This is the core of the sweeping roller in a robot vacuum cleaner. It carries the bristles. Measure along its axis from the left end.

**Neighbours**
- A moulded ABS end at each side, cemented in by a round plug 6.9 across and 9 long. The ends' flanges stand 138 apart and are 20 across.
- Bristle tufts, bought: 2.4 across, each driven in with a wire anchor that bites into the hole's wall. Their tips run on a 34 circle and spread to about 4.6.
- A suction duct behind the roller, about 92 wide, with its middle at 81.

**Duty**
- 1,100 rpm, 0.02 N·m, and 0.06 when it jams. Seen from the left end with the robot's front to the left, the bristles sweep backward along the floor.
- No strip of floor between the outermost tufts may be missed, and dirt from the ends should move toward the duct.

Hair, grit, dry rooms. 60,000 a year.

Tufts have to point outward all round, and a mould would need a slide for each direction. So I saw the core from extruded ABS tube, 138 long, and drill it. ABS also cements well to the ABS ends.

The tube is 16 outside with a 7 bore for the plugs. That leaves a 4.5 wall. The holes are 2.4 across and 3.2 deep, and the drill's point goes 0.7 further, so about 0.6 is left before the bore. Each hole stays blind and gives the anchor solid wall to bite.

There are three rows of 17 tufts, 7.8 apart along a row. The rows are staggered by 2.6, less than the 4.6 spread at the tips, so their tracks overlap.

Each row waves by up to 45° to either side, and its turning point lies at 81, opposite the duct. The parts toward the ends touch the floor first, and the middle follows, which works dirt inward. Angles are rounded to 5°.

The model, in CadQuery:

```python
"""Roller tube."""

import math
import cadquery as cq

ROLLER_X = (-81, 57)
TUBE_D = 16
TUBE_BORE = 7
TUFT_D, TUFT_DEPTH, TUFT_ROWS, TUFTS, TUFT_PITCH, TUFT_WAVE = 2.4, 3.2, 3, 17, 7.8, 45


def lean(height, draft):
    """How far a drafted wall moves over that height."""
    return height * math.tan(math.radians(draft))


def turned(points):
    """Revolves a profile of (radius, z) about z."""
    return cq.Workplane("XZ").polyline(points).close().revolve(360, (0, 0, 0), (0, 1, 0))


def tuft_places():
    """Where each tuft stands along the tube, and its angle. The three wavy rows are staggered, so that their tracks overlap; their ends lead, and work the dirt toward the duct."""
    step, places = TUFT_PITCH / TUFT_ROWS, []
    first = (ROLLER_X[1] - ROLLER_X[0] - (TUFTS * TUFT_ROWS - 1) * step) / 2
    for row in range(TUFT_ROWS):
        for z in (first + row * step + k * TUFT_PITCH for k in range(TUFTS)):
            places.append((z, 5 * round((360 * row / TUFT_ROWS + TUFT_WAVE * math.cos(math.pi * (1 + z / ROLLER_X[0]))) / 5)))
    return places


def tuft_planes():
    """The bottom of each blind hole; z points outward."""
    return [
        cq.Location((0, 0, 0), (0, 0, 1), angle) * cq.Location((TUBE_D / 2 - TUFT_DEPTH, 0, z), (0, 1, 0), 90)
        for z, angle in tuft_places()
    ]


drill = turned([(0, -lean(TUFT_D / 2, 31)), (TUFT_D / 2, 0), (TUFT_D / 2, TUBE_D / 2), (0, TUBE_D / 2)])
tube = (
    cq.Workplane("XY")
    .circle(TUBE_D / 2)
    .circle(TUBE_BORE / 2)
    .extrude(ROLLER_X[1] - ROLLER_X[0])
    .cut(cq.Compound.makeCompound([drill.val().moved(at) for at in tuft_planes()]))
)

result = tube
```
